A V-tail panel plugs onto an aeroplane's tail cone and is held by one hook. This piece catches the hook and is slid aft by thumb to free it. The frame that houses it is turned over for the other side of the aircraft.

Datum: x from the hook's front face, positive aft; z from the panel's middle plane, in mm.

- Channel between web and rib: 6.4 deep.
- Hook: shank x 0 to 4, z −4 to 4, with a barb reaching x = 6.2.
- The frame's skins are at z = ±9.9, each with a slot from x = 4.2 to 10.6, open at the edge where the rib is put in last.
- Spring, 5.4 across, pushing forward from x = 7.6 at z = 0, about 3 N. Guides beside it from x = 13 aft have outer faces at z = ±4.2.
- Pull on the hook: 6 N in a 5 g landing.
- Used outdoors, sometimes with gloves.
- 4,000 a year.

Because the housing is turned over for the other side, I make the piece the same above and below. One moulding then fits both sides, and a thumb can work it from either face.

A post 3.4 mm wide stands behind the hook and overlaps its barb by 2.0 mm. The slots allow 3 mm of travel, which frees it. Only 6 N pulls on the hook, so the post's size comes from stiffness.

Outside each skin lies a slider 18 mm long with a 3 mm ridge for a gloved thumb, 0.2 mm clear of the surface. Pushing on one slider tips the post by about 1.3°, 0.4 mm in 18; then the sliders' ends bear on the skins. Two feet, 16 mm long, run above and below hook and spring and keep the piece from twisting between web and rib, where it has 0.4 mm of play. Acetal runs dry on the frame. The whole profile is 6 mm deep and injection moulded, parted in its middle.

CAD program (OpenSCAD, mm):

```openscad
// Tail latch. A post behind the hook, with a foot above and below it, and a thumb slider on each face of the frame.
// The hook's front face, the datum's x = 0, lies at x = -147 here.

$fn = 96;

WALL = 1.6;
LATCH_DEPTH = 6;
LATCH_BAR = 3.4;
LATCH_PLAY = 0.2;
LATCH_TRAVEL = 3;
SHANK = 4;
HOOK = -147;
THUMB = [18, 10.1, 3];
LATCH_FOOT = [-6, 10, 4.5, 6.7];  // two feet keep the tail catch square in its channel: from and to along it, z from, to

post = HOOK + SHANK + LATCH_PLAY;
long = THUMB[0];
high = THUMB[1];
ridge = THUMB[2];
x0 = post - LATCH_TRAVEL;
top = high + WALL;
middle = x0 + long / 2;
heel = LATCH_FOOT[0];
toe = LATCH_FOOT[1];
z0 = LATCH_FOOT[2];
z1 = LATCH_FOOT[3];

module bar(x0, x1, z0, z1) {
    translate([x0, z0]) square([x1 - x0, z1 - z0]);
}

module slider() {
    bar(x0, x0 + long, high, top);
    bar(middle - 1.5, middle + 1.5, high, top + ridge);
}

module foot() {
    bar(post + heel, post + toe, z0, z1);
}

rotate([90, 0, 0])
    linear_extrude(LATCH_DEPTH, center = true) {
        bar(post, post + LATCH_BAR, -top, top);
        for (side = [0, 1])
            mirror([0, side]) {
                foot();
                slider();
            }
    }
```
